- Fixed axle for a free-running track wheel, held at one end only in a robot's side beam.
- Datum: the outer face of the outer bearing's inner ring. Distances run inward from it.
- On the axle, in order: two 4 mm bore ball bearings with a sleeve between them, to 9.5 mm; a spacer to 16.5 mm; the 8 mm beam to 24.5 mm; an M4 flanged nut 4 mm high.
- Bearings: inner ring 5.3 mm outside; a shield sunk 0.25 mm reaches to 6.9 mm, where the turning outer ring begins.
- Load: 42 N radial at 4.9 mm from the datum, when the drive stalls.
- The axle slides along a slot in the beam to set the track's tension, so it is loosened and tightened from outside, by pupils, with a hex key.
- 4,000 a year.

An ordinary M4 cap screw won't do: its 7 mm head would rub on the bearing's outer ring, which begins at 6.9 mm. Its thread would also be a poor seat for a bearing. So this is a turned part with a 5.5 mm head that bears on the inner ring alone.

The shank is 3.99 mm, for a close sliding fit in the bearings. The weakest loaded place is the beam's outer face, 11.6 mm from the load: 42 x 11.6 / 6.2 mm³ = 78 MPa. That is easy for stainless steel 303, which turns well and needs no coating on the bearing seat.

The length under the head is 30 mm, 1.5 mm past the nut. The last 8 mm is threaded, so the thread starts inside the beam and the bent section stays plain. The head is 3 mm high with a 2.5 mm hexagon socket, 1.6 mm deep.

The part in CadQuery (millimetres):

```python
"""Idler axle."""

import math

import cadquery as cq

LEAD_IN = 0.3
AXLE_D = 3.99
AXLE_L = 30
AXLE_HEAD_D, AXLE_HEAD_H, AXLE_KEY, AXLE_KEY_DEPTH = 5.5, 3, 2.5, 1.6

axle = (
    cq.Workplane("XY")
    .circle(AXLE_HEAD_D / 2)
    .extrude(AXLE_HEAD_H)
    .union(cq.Workplane("XY").circle(AXLE_D / 2).extrude(-AXLE_L))
)
axle = axle.faces(">Z").edges().chamfer(LEAD_IN)
axle = axle.faces("<Z").edges().chamfer(2 * LEAD_IN)

key = (
    cq.Workplane("XY", origin=(0, 0, AXLE_HEAD_H))
    .polygon(6, AXLE_KEY / math.cos(math.pi / 6))
    .extrude(-AXLE_KEY_DEPTH)
)
key_tip = cq.Solid.makeCone(
    0,
    AXLE_KEY / 2,
    0.3 * AXLE_KEY,
    pnt=cq.Vector(0, 0, AXLE_HEAD_H - AXLE_KEY_DEPTH - 0.3 * AXLE_KEY),
)

result = axle.cut(key).cut(cq.Workplane(obj=key_tip))
```
